Design the holder for a felt pinion that greases a lift's rack. It mounts on a vertical plate, and the pinion's horizontal axle must lie 85 mm in front of that plate, with its shoulder 55 mm from the rack's seat. The axle has an M10 thread 20 mm deep. A hollow M10 screw, 40 mm long under its head, comes through the holder from the far side, clamps the axle and brings the grease. Between a stop block below and a gearbox foot above, 60 mm of height is free. The only loads are the felt's drag and the pull of a 6 mm hose. The hall is damp and dusty. Yearly need: eight.

Position matters here and strength hardly does, so the simplest piece is a short length of flat bar standing out from the plate. I use S235, 105 × 50 × 25 mm, sawn, drilled and zinc plated against the damp dust.

The 25 mm thickness follows from the screw. Of its 40 mm, 15 remain for the axle's thread, which is 20 deep, so it clamps before it bottoms.

The 11 mm cross hole lies 85 mm from the mounting end, with 20 mm of bar beyond it. A 10 mm hole would leave the M10 screw no clearance, and the zinc would make it tighter still. The 50 mm height leaves 5 mm above and below in the 60 mm gap. Two M8 threads, 26 mm apart and 22 deep, enter the sawn end, so the bracket is screwed on from behind the plate and can't turn.

The part in CadQuery (millimetres):

```python
"""Felt bracket."""

import cadquery as cq


def row(count, pitch, middle=0):
    return [middle + (k - (count - 1) / 2) * pitch for k in range(count)]


def grid(xs, ys):
    return [(x, y) for x in xs for y in ys]


BEAM = (250, 350, 10)
BEAM_FACE = BEAM[0] / 2
Z_GEARBOX = dict(cube=140)
GEARBOX_FOOT = 15
BACK_T = 20
BACK_IN = BEAM_FACE + 20  # a beam lies 20 behind the plate, and so 12 behind the heads of the bracket's M8 screws
BACK_OUT = BACK_IN + BACK_T
Z_DRIVE = (-203, BACK_OUT + GEARBOX_FOOT + Z_GEARBOX["cube"] / 2, 2900)
FELT_GRIP = 25
FELT_BRACKET, FELT_BRACKET_SCREWS = (105, FELT_GRIP, 50), row(2, 26)


length, width, height = FELT_BRACKET
result = (
    cq.Workplane("XY")
    .box(length, width, height, centered=(False, True, True))
    .copyWorkplane(cq.Workplane("ZY"))
    .pushPoints(grid(FELT_BRACKET_SCREWS, [0]))
    .hole(8, 22)
    .copyWorkplane(cq.Workplane("XZ", origin=(0, -width / 2, 0)))
    .pushPoints([(Z_DRIVE[1] - BACK_OUT, 0)])
    .hole(11)  # clears the hollow M10 screw, zinc and all
)
```
